Fitters reach the drives in a robot's elbow through an opening in its top. It needs a removable closure.

Positions are from the opening's centre, on a flat milled face; X runs rearward.
- Opening: 72 mm along X by 88 mm across, corners R12.
- Threads: four M3, 8 mm deep, at (±49, ±54) mm.
- The flat face reaches 105 mm forward, 61 mm rearward and 72 mm to each side. At the rear it ends at a step, which rises nearly 10 mm in the middle.
- Nothing may stand up to catch torch hoses, which sweep across the top.
- No working load; spatter and dust from above, no pressure.
- 250 a year.

A flat plate on a flat face is enough, since there is no pressure to hold and no working load. It is laser-cut from 5052 aluminium sheet, which needs no tooling, and then drilled, countersunk and rounded along its top edge.

The hoses rule out raised heads, so the M3 screws are countersunk. Their countersink is (6.7 − 3.4) / 2 = 1.7 mm deep. That makes 2 mm the sheet to use, because 1.5 mm would be cut right through. The lid's own edge still stands 2 mm above the face, and if it were square, it could chafe a hose at the front and sides. Its top edge is therefore rounded to a 1 mm radius.

The lid measures 148 × 126 mm with 6 mm corners. It covers the opening by at least 19 mm on every side and stays on the milled face. It reaches further forward than rearward, so the screw pattern sits 14 mm behind the lid's own centre.

The model, in FreeCAD:

```python
"""Top lid. The origin is the centre of its underside, 14 mm forward of the opening's centre."""

import FreeCAD as App
import Part
from FreeCAD import Vector

CLEARANCE = {3: 3.4, 4: 4.5, 5: 5.5, 6: 6.6, 8: 9, 10: 11, 12: 13.5, 16: 18}
LID = (148, 126, 2)
LID_X = 45
LID_SCREWS = (98, 108)
LID_SCREW_X = 59
LID_EDGE = 1  # radius of the top edge, which hoses sweep across


def corners(w, h, u=0, v=0):
    return [(u + a * w / 2, v + b * h / 2) for a, b in ((-1, -1), (1, -1), (1, 1), (-1, 1))]


def sunk(points, size, thick):
    """Holes for ISO 10642 screws in the top of a plate."""
    d = CLEARANCE[size]
    countersink = 2.24 * size
    depth = (countersink - d) / 2
    tools = []
    for x, y in points:
        shank = Part.makeCylinder(d / 2, thick - depth, Vector(x, y, 0))
        head = Part.makeCone(d / 2, countersink / 2, depth, Vector(x, y, thick - depth))
        tools.append(shank.fuse(head))
    return tools


def lid_holes():
    return sunk(corners(*LID_SCREWS, LID_SCREW_X - LID_X), 3, LID[2])


size = LID
radius = 6
screw_holes = lid_holes()

plate = Part.makeBox(*size, Vector(-size[0] / 2, -size[1] / 2, 0))
plate = plate.makeFillet(radius, [e for e in plate.Edges if e.BoundBox.ZLength > size[2] / 2])
plate = plate.makeFillet(LID_EDGE, [e for e in plate.Edges if e.CenterOfMass.z > size[2] - 0.001])
for hole in screw_holes:
    plate = plate.cut(hole)

result = plate
Part.show(result)
```
